Two lithium D cells keep a robot's position memory alive while it is unplugged. They lie on the outside of its connector panel and need a cover that fitters can take off with one key. Dust and splashes must stay out (IP54, 0 to 45 °C).

Take the datum midway between two M4 threads in the panel, which lie at x ±43. The cells are at most 34.2 mm in diameter and 61.5 mm long. They lie side by side along y, centred at x ±17.4, on a 2 mm foam gasket that should be squeezed to 1.4 mm. Their leads plug into a socket 34 x 8 mm, centred at y 38.65, which stands 2 mm out of the panel.

A connector flange begins at y 56, the panel ends at y -38, and screw heads lie beyond x ±69. Quantity: 300 a year.

The cover is a cup on a flange, moulded in ABS as one piece, so the only joint to seal is the one against the panel. Everything opens in one direction and the walls have 1.2° of draft, so the mould needs no slides.

The main room is 70.2 x 63.3 mm at its mouth and 34.5 mm deep. At the height of the cells' middles, draft has taken 0.7 mm of that width, which leaves about half a millimetre over the pair. A lower room, 44 mm wide, runs 14 mm further over the socket and gives the plugs their space. Walls are 2.5 mm.

The flange is 100 x 86 x 3 mm, shifted 7 mm toward the socket so that the foam surrounds both rooms. Under each screw a 7 mm spacer stands 1.4 mm proud. It meets the panel when the foam is squeezed by 30 per cent, and from there on it keeps the screw from crushing the gasket or bowing the flange. It does not bear a hard pull on the key: round its 4.5 mm hole it has 22.6 mm² of ABS, which yields at about 40 MPa or 0.9 kN, and an M4 screw pulls that much at about 0.7 N m. So the screws are tightened to 0.4 N m with a torque driver, which makes about 500 N each, or 22 MPa.

The part in CadQuery (millimetres):

```python
"""Cell box. A lid that shuts two D cells and their plugs in against the panel."""

import math
import cadquery as cq

DRAFT = 1.2
SCREW_CLEAR = 4.5  # M4
SQUEEZED = 1.4
LID_WALL = 3
SPACER_D = 7
CELL_D, CELL_LENGTH = 34.2, 61.5  # the largest D cell of IEC 60086
CELL_ROOM, CELL_WALL, CELL_FLANGE, LEAD_ROOM = (2 * CELL_D + 1.8, CELL_LENGTH + 1.8, CELL_D + 0.3), 2.5, (100, 86, 5, (0, 7)), (44, 14)
CELL_SCREWS = [(-43, 0), (43, 0)]


def lean(height):
    return height * math.tan(math.radians(DRAFT))


def drafted(size, radius, height, edge=0, centre=(0, 0)):
    """A rounded block that narrows upward, as a mould wants it."""
    sections = [
        cq.Sketch()
        .rect(size[0] - 2 * lean(z), size[1] - 2 * lean(z))
        .vertices()
        .fillet(radius - lean(z))
        .moved(cq.Location(cq.Vector(centre[0], centre[1], z)))
        for z in (0, height)
    ]
    block = cq.Workplane("XY").placeSketch(*sections).loft(ruled=True)
    return block.faces(">Z").edges().fillet(edge) if edge else block


def cell_room(wall=0):
    """The room of the cells and a narrower one for their leads, or the outside of both."""
    (width, length, depth), (lead_width, lead_length) = CELL_ROOM, LEAD_ROOM
    cells = drafted((width + 2 * wall, length + 2 * wall), 3 + wall, depth + wall, 1 + wall)
    leads = drafted((lead_width + 2 * wall, 2 * (lead_length + wall)), 3 + wall, depth - 6 + wall, 1 + wall, (0, length / 2))
    return cells.union(leads)


# A cup on a flange, which stands on z = 0 with a spacer under each screw
width, height, radius, centre = CELL_FLANGE
box = drafted((width, height), radius, LID_WALL, 0, centre).union(cell_room(CELL_WALL))

# Blend the foot of the cup into the flange
foot = cq.selectors.BoxSelector(
    (centre[0] - width / 2 + 1, centre[1] - height / 2 + 1, LID_WALL - 0.1),
    (centre[0] + width / 2 - 1, centre[1] + height / 2 - 1, LID_WALL + 0.1),
    boundingbox=True,
)
box = box.edges(foot).fillet(1)

box = box.cut(cell_room())

spacers = cq.Workplane("XY").pushPoints(CELL_SCREWS).circle(SPACER_D / 2).extrude(-SQUEEZED)
holes = (
    cq.Workplane("XY", origin=(0, 0, -SQUEEZED))
    .pushPoints(CELL_SCREWS)
    .circle(SCREW_CLEAR / 2)
    .extrude(SQUEEZED + LID_WALL)
)

result = box.union(spacers).cut(holes)
```
